A tiny crawler drags its rear feet forward over a toothed copper lane and pushes off from them. Design one foot; 40 are needed a year.

Requirements:
- It is soldered on a copper foil clamp with a flat top 4 mm long, which slopes 47° down toward the rear at mid-stroke. The outer edge of the foot's root may lie flush with the clamp's edge but not beyond it.
- From the rear end of that top face, the contact point lies 3.1 mm behind and 4.6 mm below.
- The teeth have a 7 mm pitch and are 0.72 mm high, with 7° ramps and 42° faces. The foot trails up the ramps and must catch the faces.
- It carries up to 0.15 A from the lane into the clamp.
- It bears 0.8 mN, and up to 2 mN when it catches.
- It must not roll while it is soldered.

The foot is structure and contact in one, so it is bare copper wire, cut and bent. At 0.5 mm diameter its radius is about a third of the tooth height, small enough to catch a face well below its crest. Strength is no issue: 2 mN on a 5.5 mm lever gives about 1 MPa.

The shank runs the full 4 mm of the clamp and 1 mm past it. An 11° bend of 2 mm radius then steepens the foot to 58°, and a 4.2 mm leg brings it down to the lane. The tip is cut square, so its rim is a sharp edge that catches the faces yet trails up the ramps.

A round wire would roll on the foil. The first 1 mm is therefore hammered to 1 x 0.2 mm, which keeps the wire's cross-section, and blends back to round over 0.6 mm. The flat's underside is level with the wire's, so the shank touches the clamp along all 4 mm of its top.

The part in build123d (millimetres):

```python
"""Rear pawl. Trails on its rail, takes the current from it, and catches the steep faces.
Its origin is on the wire's axis, 0.25 mm above the rear end of the clamp's top; x points off that end, down the clamp's slope, and z out of the top."""

from build123d import *

CLAMP_LAP = 4
KINK_R = 2
PAWL_D = 0.5
PAWL_LAP, PAWL_OVERHANG, PAWL_KINK, PAWL_LEG = CLAMP_LAP, 1, 11, 4.2
PAWL_BENDS = [(KINK_R, -PAWL_KINK, PAWL_LEG)]
FLAT_L, FLAT_W, FLAT_T, FLAT_RUN = 1, 1, 0.2, 0.6  # its end is hammered flat and lies flush with the clamp's corner, so that it can't roll


def foot_path(start, overhang, bends):
    """A foot: its shank along x, then each bend and the straight after it."""
    with BuildLine() as path:
        run = Line((start, 0), (overhang, 0))
        for radius, angle, straight in bends:
            arc = JernArc(run @ 1, run % 1, radius, angle)
            run = Line(arc @ 1, arc @ 1 + (arc % 1) * straight)
    return Plane.XZ * path.wire()


round_from = FLAT_L + FLAT_RUN - PAWL_LAP
with BuildPart() as pawl:
    with BuildSketch(Plane.YZ.offset(round_from)) as wire:
        Circle(PAWL_D / 2)
    sweep(path=foot_path(round_from, PAWL_OVERHANG, PAWL_BENDS))
    with BuildSketch(Plane.YZ.offset(FLAT_L - PAWL_LAP)) as flat:
        with Locations((0, (FLAT_T - PAWL_D) / 2)):
            Rectangle(FLAT_W, FLAT_T)
    extrude(amount=-FLAT_L)
    loft([flat.sketch, wire.sketch])

result = pawl.part
```
